Over a row of eight battery cells, this part carries a sensing board and keeps the cells from lifting. Measured from the row's middle and from the top of two rests, the rests begin 292.5 mm out at either end, the front one 28 mm deep, each with M4 threads at x = ±15, 312.5 out; the front rest may stand up to 5 mm further out. The cell tops are at 19.5, with a 3 mm foam pad to go between. Cell vents lie on the centre line at 73 mm pitch, and the board has openings of 20 × 26 mm over them. The board's underside is at 40, with M3 screws at (±22.5, ±277) and (0, ±73), and live bars begin at x = ±49. Indoors; 4,000 a year, two per box.

It bridges almost 600 mm, carries little and must stay clear of live metal. I fold a shallow channel from 1.5 mm DC01 steel, 62 wide, which leaves 18 mm to the bars on each side. Lips 11 high make it some fifty times stiffer than the flat strip.

The base lies at 22, so the foam is squeezed by half a millimetre and just touches the cells. At both ends the strip folds down to the rests and out into feet. The lips stop short of these bends, and their corners are chamfered. The feet have slots 4.5 wide with 5 mm of travel; the two ends together take up the front rest's 5 mm. Eight windows of 20 × 26 leave the vents free, and six 4.2 mm holes take 18 mm clinch standoffs for the board. Laser cutting gives all openings at once. Feet, legs and lips are folded in that order, then it is powder coated.

CAD program (CadQuery, mm):

```python
"""Board carrier.

z = 0 is the underside of its base, 22 above the top of the rests.
BAY_Z (top of the rests) and CARRIER_Z (underside of the base) are heights above the underside of the battery's case.
"""

import cadquery as cq

SHEET = 1.5
CLEAR = {3: 3.4, 4: 4.5, 5: 5.5, 6: 7, 8: 9}  # screw holes
STANDOFF_D = 4.2
CELLS = 8
CELL_PITCH = 73
BAY_L = 585
BAY_Z = 190
FLANGE = 28
CLAMP_PLAY = 5  # the front rest may stand this much further out
CARRIER_W = 62
CARRIER_Z = 212
LIP_H = 11
VENT = (20, 26, 3)
CARRIER_FEET = [(x, y) for x in (-15, 15) for y in (-BAY_L / 2 - 20, BAY_L / 2 + 20)]
SENSE_SCREWS = [(x, y) for x in (-22.5, 22.5) for y in (-277, 277)] + [(0, -CELL_PITCH), (0, CELL_PITCH)]


def vent_windows():
    """One over the vent of each cell."""
    width, length, radius = VENT
    return (
        cq.Workplane("XY")
        .rarray(1, CELL_PITCH, 1, CELLS)
        .rect(width, length)
        .extrude(SHEET)
        .edges("|Z")
        .fillet(radius)
    )


leg, foot = BAY_L / 2 + 4, BAY_Z - CARRIER_Z
toe = BAY_L / 2 + FLANGE
leg_in, leg_out = leg - SHEET / 2, leg + SHEET / 2

# tray with a lip along each side
tray_l = BAY_L - 4
hollow = (
    cq.Workplane("XY", origin=(0, 0, SHEET))
    .box(CARRIER_W - 2 * SHEET, tray_l, LIP_H, centered=(True, True, False))
    .edges("|Y and <Z")
    .fillet(SHEET)
)
tray = (
    cq.Workplane("XY")
    .box(CARRIER_W, tray_l, LIP_H, centered=(True, True, False))
    .edges("|Y and <Z")
    .fillet(2 * SHEET)
    .cut(hollow)
    .edges("|X and >Z")
    .chamfer(6)
)

# floor, legs and feet, bent from one strip
strip = (
    cq.Workplane("YZ")
    .polyline(
        [
            (-toe, foot + SHEET),
            (-leg_out, foot + SHEET),
            (-leg_out, SHEET),
            (leg_out, SHEET),
            (leg_out, foot + SHEET),
            (toe, foot + SHEET),
            (toe, foot),
            (leg_in, foot),
            (leg_in, 0),
            (-leg_in, 0),
            (-leg_in, foot),
            (-toe, foot),
        ]
    )
    .close()
    .extrude(CARRIER_W / 2 - 2 * SHEET, both=True)
)
# inside of the bends, then outside
strip = (
    strip.edges("|X")
    .filter(lambda e: abs(e.Center().y) < toe - 1 and foot + 1 < e.Center().z < 1)
    .fillet(SHEET)
)
strip = (
    strip.edges("|X and (<Z or >Z)")
    .filter(lambda e: abs(e.Center().y) < toe - 1)
    .fillet(2 * SHEET)
)

screw_holes = cq.Workplane("XY").pushPoints(SENSE_SCREWS).circle(STANDOFF_D / 2).extrude(SHEET)
foot_slots = (
    cq.Workplane("XY")
    .pushPoints(CARRIER_FEET)
    .slot2D(CLAMP_PLAY + CLEAR[4], CLEAR[4], 90)
    .extrude(BAY_Z - CARRIER_Z)
)

carrier = tray.union(strip).cut(vent_windows()).cut(screw_holes).cut(foot_slots)

result = carrier
```
